- Bridges the two cheeks of a turning work fixture and holds the ring on which the work seats. Speed is 4,000 rpm.
- Datum: the cheeks' end faces. The cheeks lie between a 102 mm bore and a 143 mm outside, with flats 70 mm apart. They have M8 threads on 125 mm at 23, 162, 198 and 342 degrees.
- The locating ring's disc is 75.5 mm across and 11 mm thick. Its 46 mm neck must end 14 mm inside the datum, 16 mm from the disc's back.
- Four M5 screws on 62 mm hold the ring, at 30 degrees to the cheeks' centre line. It must be trued sideways by up to 0.5 mm.
- Clamping pushes the ring outward with 7.0 kN.
- The rotor's front balancing weights, M8 set screws, belong here, reached from the window.
- Coolant and chips are present. 40 a year.

Clamp force tries to bend this plate outward between the cheeks, and the ring's hole takes away its middle. So it isn't a flat disc: a 13 mm spigot between the cheeks adds depth and centres the plate at 101.99 mm in their 102 mm bore.

Under the ring, 15 mm of steel remains. The weakest section runs through two balancing holes: as a simple beam it sees about 3,500 x 33 / 675 = 171 MPa, which 42CrMo4 carries. Four M8 screws share the pull at 7,000 / (4 x 36.6) = 48 MPa.

The ring's recess is 77 mm and the neck's hole 47.5 mm, so the plate leaves the ring 0.75 mm each way, more than the truing needs. Four M6 set screws shift it. Six M8 holes on a 62 mm circle take the balancing screws.

One cheek screw is 5 degrees out of step, so the plate returns only the way it was balanced. It is turned from bar, and the flats and slanted set-screw holes are milled in one set-up.

The model, in FreeCAD:

```python
"""End plate. z = 0 on the cheeks."""

import FreeCAD as App
import Part
from FreeCAD import Vector

EDGE = 0.5  # broken edge
REGISTER = 0.01  # play, on the diameter, of the spigots that centre the turning pieces on each other
CLEAR = {4: 4.5, 5: 5.5, 6: 6.6, 8: 9, 10: 11, 12: 13.5}
COUNTERBORE = {4: 8, 5: 9.5, 6: 11, 8: 14}
END_SCREW = (8, 20)
RING_SCREW = (5, 12)
RING_SET = (6, 10)
FRONT_TRIM = (8, 12)
TRIM_HOLES = 6
FIXTURE_D = 143
FIXTURE_L = 155.5
FIXTURE_FLATS = 70
WINDOW_D = 102
END_T, END_SPIGOT, END_CIRCLE, END_GRIP = 13, 13, 125, 6.5
END_ANGLES = (23, 162, 198, 342)  # one screw is out of step, so that the plate goes on one way only
RING_D = 75.5
RING_T = 11
RING_FLOAT = 1.5
RING_NECK_D = 46
RING_CIRCLE = 62
RING_ANGLES = (30, 150, 210, 330)
RING_SET_ANGLES, RING_SET_Z, RING_SET_SPOT_D, RING_SET_SPOT_R = (45, 135, 225, 315), 7.5, 7.5, 45.5


def half_section(*corners):
    """Half the section of a turned piece. A corner is (diameter, z); a third value chamfers it."""
    tips = [Vector(d / 2, 0, z) for d, z, *_ in corners]
    points = []
    for i, corner in enumerate(corners):
        tip = tips[i]
        if len(corner) == 3:
            for neighbour in (tips[i - 1], tips[(i + 1) % len(tips)]):
                points.append(tip + (neighbour - tip).normalize() * corner[2])
        else:
            points.append(tip)
    return Part.Face(Part.makePolygon(points + [points[0]]))


def counterbored(d, grip, depth, spot=None, hole=None):
    """The hole for a cap screw whose head bears on z = 0."""
    seat = Part.makeCylinder((spot or COUNTERBORE[d]) / 2, depth)
    return seat.fuse(Part.makeCylinder((hole or CLEAR[d]) / 2, grip, Vector(0, 0, -grip)))


def through(d):
    """A hole that goes right through, both ways from z = 0."""
    return Part.makeCylinder(d / 2, 2 * FIXTURE_L, Vector(0, 0, -FIXTURE_L))


def spaced(count, start=0):
    return [start + 360 * k / count for k in range(count)]


def on_circle(d, angles, z, way=App.Placement()):
    """Places on a bolt circle."""
    return [App.Placement(Vector(0, 0, 0), App.Rotation(Vector(0, 0, 1), angle))
            * App.Placement(Vector(d / 2, 0, z), App.Rotation()) * way for angle in angles]


def radial(r, angles, z):
    """Places whose z points away from the axis."""
    return on_circle(2 * r, angles, z, App.Placement(Vector(0, 0, 0), App.Rotation(Vector(0, 1, 0), 90)))


def placed(shape, places):
    return [shape.transformed(place.toMatrix()) for place in places]


FRONT_TRIM_PLACES = on_circle(RING_CIRCLE, spaced(TRIM_HOLES), -END_SPIGOT)

floor = END_T - RING_T
plate = half_section(
    (RING_NECK_D + RING_FLOAT, -END_SPIGOT, EDGE), (WINDOW_D - REGISTER, -END_SPIGOT, EDGE), (WINDOW_D - REGISTER, 0), (FIXTURE_D, 0, EDGE), (FIXTURE_D, END_T, EDGE),
    (RING_D + RING_FLOAT, END_T), (RING_D + RING_FLOAT, floor), (RING_NECK_D + RING_FLOAT, floor, EDGE)
).revolve(Vector(0, 0, 0), Vector(0, 0, 1), 360)
plate = plate.common(Part.makeBox(2 * FIXTURE_D, FIXTURE_FLATS, FIXTURE_L, Vector(-FIXTURE_D, -FIXTURE_FLATS / 2, -FIXTURE_L / 2)))

holes = placed(counterbored(END_SCREW[0], END_GRIP, END_T), on_circle(END_CIRCLE, END_ANGLES, END_GRIP))
holes += placed(through(RING_SCREW[0]), on_circle(RING_CIRCLE, RING_ANGLES, floor))
holes += placed(through(FRONT_TRIM[0]), FRONT_TRIM_PLACES)
holes += placed(counterbored(RING_SET[0], RING_SET[1], RING_SET[1], RING_SET_SPOT_D, RING_SET[0]),
                radial(RING_SET_SPOT_R, RING_SET_ANGLES, RING_SET_Z))  # four set screws true the ring

result = plate.cut(holes).removeSplitter()
Part.show(result)
```
